Robot arms for museums go onto stands that we already own; this piece joins the two. Use the centre of the stand as datum.

The stand's top is flat and 350 mm square, with four M8 threads at (±40, ±135) mm. Users want to set the arm in 90° steps. The arm's foot takes four M8 screws that stand 12 mm out below it, at (±102.5, 0) and (0, ±102.5). Two Ø5 pins locate the foot, at (53.7, −53.7) and (−53.7, 53.7). There is no access from below once the piece is on the stand.

The arm can tip and twist it with 350 N m each. Two people carry the arm with this piece fitted, so keep it light. Visitors can touch the edges. Indoors; 600 a year.

The foot's screws come from above and can't have nuts, so the plate itself must hold their threads. That sets its thickness: 12 mm would give M8 one and a half diameters in aluminium and use the whole screw. But it would leave no room under the screws' tips. Their length varies by 0.4 mm either way, so the plate could rest on tips that stand out below it, and not flat on the stand. So it is 15 mm thick, which keeps the tips at least 2.6 mm above the stand and adds 0.8 kg. The M8x25 screws that hold it down still reach 10 mm into the stand.

I take 6061-T6 plate, 310 mm square with 3 mm corner radii. It stays within the stand's top and leaves 20 mm from the outer holes' centres to the edge. A laser cuts the outline. The holes are drilled in a jig, because threads and pins need truer holes.

Eight clearance holes lie in pairs along the four sides. Four are used at a time, and the other four allow a quarter turn. The pin holes are reamed 6 mm deep and stay blind, so the pins can't drop through.

The outline and the mouths of the stand holes are broken by 0.4 mm for the hands that touch them. Black paint protects the surface.

The part in build123d (millimetres):

```python
"""Mounting plate."""

import math
from dataclasses import dataclass
from functools import cache
from build123d import *

EDGE_BREAK = 0.4  # on cut edges that a hand meets
PITCH = {2: 0.4, 3: 0.5, 4: 0.7, 5: 0.8, 6: 1, 8: 1.25}
CLEAR_D = {2: 2.4, 3: 3.4, 4: 4.5, 5: 5.5, 6: 6.6, 8: 9}
COUNTERBORE_D = {3: 6.2, 4: 7.8, 5: 9.5, 6: 11, 8: 15}
FOOT_BOLTS = 145
FOOT_PINS = 152
FOOT_PIN = 5
MOUNT, MOUNT_WIDTH, MOUNT_CORNER_R, MOUNT_HOLES, MOUNT_TURN = 15, 310, 3, (135, 40), 45  # the foot's screws reach 12 into it


@dataclass
class Drilled:
    """A hole into the face at a place, against that place's z.

    depth: to the drill's point; seat: its counterbore; cone: its countersunk head; sink: how deep the head sits; edge: the break at its mouth.
    """

    at: Location
    d: float
    depth: float
    tap: float = 0
    tap_depth: float = 0
    pitch: float = 0
    seat: float = 0
    sink: float = 0
    cone: float = 0
    reamed: bool = False
    edge: float = 0


def drill_point(d):
    return d / 2 / math.tan(math.radians(59))


def tapped(places, thread, length, pitch=None):
    pitch = pitch or PITCH[thread]
    d = thread - pitch
    return [Drilled(at, d, round(length + 1.7 * pitch + drill_point(d), 1), thread, length, pitch) for at in places]


def clear(places, thread, through, sunk=False, edge=0):
    d = CLEAR_D[thread]
    return [Drilled(at, d, through + 0.5 * d, seat=COUNTERBORE_D[thread] if sunk else 0, sink=(thread + 0.4) * sunk, edge=edge) for at in places]


def reamed(places, d, length):
    return [Drilled(at, d, round(length + 1 + drill_point(d), 1), tap_depth=length, reamed=True) for at in places]


def circle_of(count, r, z, facing=1, start=0):
    """Places on a bolt circle, facing along +z or -z."""
    return [Rot(0, 0, start + 360 * k / count) * Pos(r, 0, z) * Rot(0 if facing > 0 else 180, 0, 0) for k in range(count)]


def broken(corners):
    """The points of an outline of (r, z) corners; a third number chamfers its corner."""
    points = []
    for k, (r, z, *size) in enumerate(corners):
        for other in (corners[k - 1], corners[(k + 1) % len(corners)]) if size else ():
            share = size[0] / math.dist((r, z), other[:2])
            points.append((r + (other[0] - r) * share, z + (other[1] - z) * share))
        if not size:
            points.append((r, z))
    return points


def section(corners, plane=Plane.XZ):
    with BuildSketch(plane) as sketch:
        with BuildLine():
            Polyline(broken(corners), close=True)
        make_face()
    return sketch.sketch


@cache
def cutter(d, depth, tap, tap_depth, seat, sink, cone, edge):
    """What the tools of one hole take away."""
    steps = [(seat, sink)] * bool(seat) + [(tap, tap_depth)] * bool(tap) + [(d, depth - drill_point(d))]
    level = 1.5 * bool(seat or cone)
    corners = [(0, level)]
    if cone:
        corners.append((cone / 2 + sink + level, level))
        level = (d - cone) / 2 - sink
    elif edge:
        corners.append((steps[0][0] / 2 + edge + level, level))
        level = -edge
    for across, down in steps:
        corners += [(across / 2, level), (across / 2, -down)]
        level = -down
    with BuildPart() as tool:
        revolve(section([*corners, (0, -depth)]), Axis.Z)
    return tool.part


def drill(holes):
    add([h.at * cutter(h.d, h.depth, h.tap, h.tap_depth, h.seat, h.sink, h.cone, h.edge) for h in holes], mode=Mode.SUBTRACT)


def every(holes):
    return [hole for group in holes.values() for hole in group]


def foot_bolts(z):
    return [Pos(x * FOOT_BOLTS / 2, y * FOOT_BOLTS / 2, z) for x, y in ((1, 1), (-1, 1), (-1, -1), (1, -1))]


def mount_holes():
    far, near = MOUNT_HOLES
    stand = [Rot(0, 0, 90 * k) * Pos(far, side * near, MOUNT) for k in range(4) for side in (-1, 1)]
    turn = Rot(0, 0, -MOUNT_TURN)
    return {"stand": clear(stand, 8, MOUNT, edge=EDGE_BREAK), "foot": tapped([turn * at for at in foot_bolts(MOUNT)], 8, MOUNT + 3),
            "pin": reamed([turn * at for at in circle_of(2, FOOT_PINS / 2, MOUNT)], FOOT_PIN, 6)}


@cache
def mount_outline():
    with BuildSketch() as outline:
        RectangleRounded(MOUNT_WIDTH, MOUNT_WIDTH, MOUNT_CORNER_R)
    return outline.sketch


@cache
def make_mounting_plate():
    with BuildPart() as plate:
        extrude(mount_outline(), MOUNT)
        chamfer(plate.faces().filter_by(Plane.XY).edges(), EDGE_BREAK)
        drill(every(mount_holes()))
    return plate.part


result = make_mounting_plate()
```
